We need the deck of a 1.8 m survey boat, sixty a year, for sun and salt water. Datum: centreline at the stern rail, x starboard, y forward, mm.

- Hull flange: boat-shaped, 1,790 × 890, its aft edge at y 5, at least 19 wide; deck top 70 above it.
- Hatch frames at y 378 and 1,097: skirts 418 × 376 and 400 × 254, corners R30; M4 from their centres at (±229, ±158), (0, ±208), (±134, 208) and (±220, ±97), (0, ±147), (±134, 147).
- Sonar tube, 200 across, at y 758; M6 at radius 116, angles 60°, 180°, 300°.
- Connector panel at (−218, 702): opening 108 × 80; M4 at (±61, ±48), (±20.3, ±48), (±61, 0).
- Handles: M6 at (±328, 136 and 268).
- Arch feet: M6 at (±282, 774 and 826), 31 N·m each, on backing plates.
- Mast bolt, 15.9, at (0, 110); vent M32 at (−146, 110); stop button, 22, at (62, 110).

A large, shallow shell at sixty a year suits vacuum forming over one plug. ABS forms well and bonds to the hull. A 4 mm sheet comes out at about 3.6 mm. Plain ABS doesn't stand the sun: it yellows and turns brittle. So the sheet is ABS with a co-extruded ASA cap on its outer face, about 0.4 mm of the 4 mm; the underside stays ABS for bonding. The sheet goes over the plug with its cap outward, and forming leaves about 0.36 mm of the cap. The program draws cap and ABS as one wall.

The sides lean 18°, so the shell leaves the plug easily. The top edge has a 16 mm radius and the flange's root 5 mm, because sharp corners would thin the sheet. The raised sides also stiffen the rim.

Every opening is routed after forming, when the sheet has stopped moving. The hatch openings clear the frames' skirts by 1 mm all round, and the frames cover the cut edges. The sonar hole is 200.4 mm, a close fit for bonding the tube. Screw holes are plain clearance holes, 4.5 mm for M4 and 6.6 mm for M6: threads in 3.6 mm of ABS would strip, so the backing plates and nuts below take the load.

CAD program (CadQuery, mm):

```python
"""Deck. The top of the hull's flange, on which it lies, is at z = 350."""

from math import cos, radians, sin, tan
import cadquery as cq


def sind(angle):
    return sin(radians(angle))


def cosd(angle):
    return cos(radians(angle))


def tand(angle):
    return tan(radians(angle))


def polar(radius, angle):
    return radius * cosd(angle), radius * sind(angle)


def ring(radius, count, first=0):
    """Evenly spaced places on a circle."""
    return [polar(radius, first + 360 * k / count) for k in range(count)]


def grid(across, along):
    """The corners of a centred rectangle."""
    return [(x * across / 2, y * along / 2) for y in (-1, 1) for x in (-1, 1)]


SIDES = (-1, 1)  # port, starboard
PLATE = 4
CLEAR = {3: 3.4, 4: 4.5, 5: 5.5, 6: 6.6}
UNC_CLEAR = 16.5
LENGTH, BEAM = 1800, 900
SEAM_Z, DECK_Z = 350, 420
DECK_WALL = 3.6  # ABS and its outer ASA cap together, after forming
SIDE_LEAN, SHOULDER_LEAN, ENTRY_LEAN = 1.7, 19, 36  # heading of the outline where side, shoulder and entry end
SHEER = (0, LENGTH, BEAM / 2, 70, 130)  # an outline: stern, bow, half beam, stern corner radius, nose radius
FLANGE_IN, DECK_FOOT_IN = 5, 22  # from the outside of the rail
DECK_DRAFT, DECK_ROUND, FLANGE_ROUND = 18, 16, 5
UNDER_DECK_Z = DECK_Z - DECK_WALL
BREATHER_AT, BREATHER_D = (-146, 110), 32  # lets heated air and the packs' gas out, and no water in
ESTOP_AT = (62, 110)
ESTOP_D = 22
AFT_HATCH, FORE_HATCH = (488, 446), (470, 324)
AFT_HATCH_Y, FORE_HATCH_Y = 378, 1097
HATCH_R = 65
HATCH_SCREW_IN = 15
SKIRT_IN = 35
HINGE_X = 134
HANDLE_X = 328
HANDLE_Y = 202
HANDLE_BOLTS = 132
WELL_Y = 758
WELL_HOLE_D = 200.4
WELL_STUDS = ring(116, 3, 60)
SOCKET_PLAY = 0.4
PANEL_AT = (-218, 702)
PANEL_OPENING = (108, 80)
PANEL_SCREW_SPAN = (122, 96)
PANEL_SCREWS = [*grid(*PANEL_SCREW_SPAN), *grid(PANEL_SCREW_SPAN[0] / 3, PANEL_SCREW_SPAN[1]), *ring(PANEL_SCREW_SPAN[0] / 2, 2)]
ARCH_Y = 800
LEG_X = 308
FOOT_BOLT_IN = 22
FOOT_BOLTS = 52
FOOT_X = LEG_X - PLATE
AFT_MAST_Y = 110


def shifted(at, points):
    return [(at[0] + x, at[1] + y) for x, y in points]


def drill(places, d, depth):
    """Plain holes, down from each place."""
    return cq.Workplane(origin=(0, 0, DECK_Z)).pushPoints(places).circle(d / 2).extrude(-depth)


def plan(stern, bow, half, corner, nose, inset=0):
    """A boat's outline in tangent arcs: transom, corner, side, shoulder, entry, nose. The shoulder has half the entry's radius."""
    a0, a1, a2 = SIDE_LEAN, SHOULDER_LEAN, ENTRY_LEAN
    across = (cosd(a0) - cosd(a1)) / 2 + cosd(a1) - cosd(a2)
    along = (sind(a1) - sind(a0)) / 2 + sind(a2) - sind(a1)
    width = half - corner * (1 - cosd(a0)) - nose * cosd(a2)
    run = bow - stern - corner * (1 + sind(a0)) - nose * (1 - sind(a2))
    side = (run * across - width * along) / (cosd(a0) * across - sind(a0) * along)
    entry = (width - side * sind(a0)) / across
    starboard = [(corner, 90 + a0), (None, 0), (entry / 2, a1 - a0), (entry, a2 - a1)]
    x, y, heading = half - corner, stern + inset, 0
    outline = cq.Workplane().moveTo(-x, y).lineTo(x, y)
    for radius, turn in (*starboard, (nose, 180 - 2 * a2), *starboard[::-1]):
        if radius:
            r = radius - inset
            centre = (x - r * sind(heading), y + r * cosd(heading))
            middle, end = shifted(centre, [polar(r, heading + part * turn - 90) for part in (0.5, 1)])
            outline = outline.threePointArc(middle, end)
            x, y = end
            heading += turn
        else:
            x, y = x + side * cosd(heading), y + side * sind(heading)
            outline = outline.lineTo(x, y)
    return outline.close()


def rounded_opening(at, size, radius):
    return cq.Workplane(origin=(*at, UNDER_DECK_Z)).rect(*size).extrude(DECK_WALL).edges("|Z").fillet(radius)


def round_opening(at, d):
    return cq.Workplane(origin=(*at, UNDER_DECK_Z)).circle(d / 2).extrude(DECK_WALL)


def hatch_opening(at, size, inset):
    return rounded_opening(at, (size[0] - 2 * inset, size[1] - 2 * inset), HATCH_R - inset)


def hatch_screws(size):
    x, y = size[0] / 2 - HATCH_SCREW_IN, size[1] / 2 - HATCH_SCREW_IN
    return [(0, -y), (0, y), *grid(2 * x, size[1] - 2 * HATCH_R), (-HINGE_X, y), (HINGE_X, y)]


HATCHES = [(AFT_HATCH, (0, AFT_HATCH_Y)), (FORE_HATCH, (0, FORE_HATCH_Y))]
HATCH_HOLES = [hole for size, place in HATCHES for hole in shifted(place, hatch_screws(size))]
HANDLE_HOLES = [(side * HANDLE_X, HANDLE_Y + end * HANDLE_BOLTS / 2) for side in SIDES for end in SIDES]
FOOT_HOLES = [(side * (FOOT_X - FOOT_BOLT_IN), ARCH_Y + end * FOOT_BOLTS / 2) for side in SIDES for end in SIDES]
WELL_HOLES = shifted((0, WELL_Y), WELL_STUDS)
PANEL_HOLES = shifted(PANEL_AT, PANEL_SCREWS)
BREATHER_HOLE_D = BREATHER_D + SOCKET_PLAY
ESTOP_HOLE_D = ESTOP_D + SOCKET_PLAY
DECK_HOLES = {CLEAR[4]: HATCH_HOLES + PANEL_HOLES, CLEAR[6]: WELL_HOLES + HANDLE_HOLES + FOOT_HOLES, BREATHER_HOLE_D: [BREATHER_AT], ESTOP_HOLE_D: [ESTOP_AT]}


def flange(inset):
    """The outline of a shell's flange; inside the skin, that of the forming tool's base."""
    return cq.Workplane().center(0, LENGTH / 2).rect(BEAM + 100, LENGTH + 100) if inset else plan(*SHEER, FLANGE_IN)


def deck_form(inset):
    """The deck's body with its flange, so far inside its skin."""
    foot = DECK_FOOT_IN + inset * (1 / cosd(DECK_DRAFT) - tand(DECK_DRAFT))
    return (
        plan(*SHEER, foot)
        .extrude(UNDER_DECK_Z - SEAM_Z, taper=DECK_DRAFT)
        .faces(">Z")
        .edges()
        .fillet(DECK_ROUND - inset)
        .union(flange(inset).extrude(-DECK_WALL - 4 * inset))
        .faces("|Z")
        .faces(">Z[1]")
        .wires(cq.selectors.LengthNthSelector(0))
        .edges()
        .fillet(FLANGE_ROUND + inset)
        .translate((0, 0, SEAM_Z + DECK_WALL - inset))
    )


deck = deck_form(0).cut(deck_form(DECK_WALL))
for size, place in HATCHES:
    deck = deck.cut(hatch_opening(place, size, SKIRT_IN - 1))
deck = (
    deck.cut(round_opening((0, WELL_Y), WELL_HOLE_D))
    .cut(round_opening((0, AFT_MAST_Y), UNC_CLEAR))
    .cut(rounded_opening(PANEL_AT, PANEL_OPENING, 10))
)
for d, places in DECK_HOLES.items():
    deck = deck.cut(drill(places, d, DECK_WALL))

result = deck
```
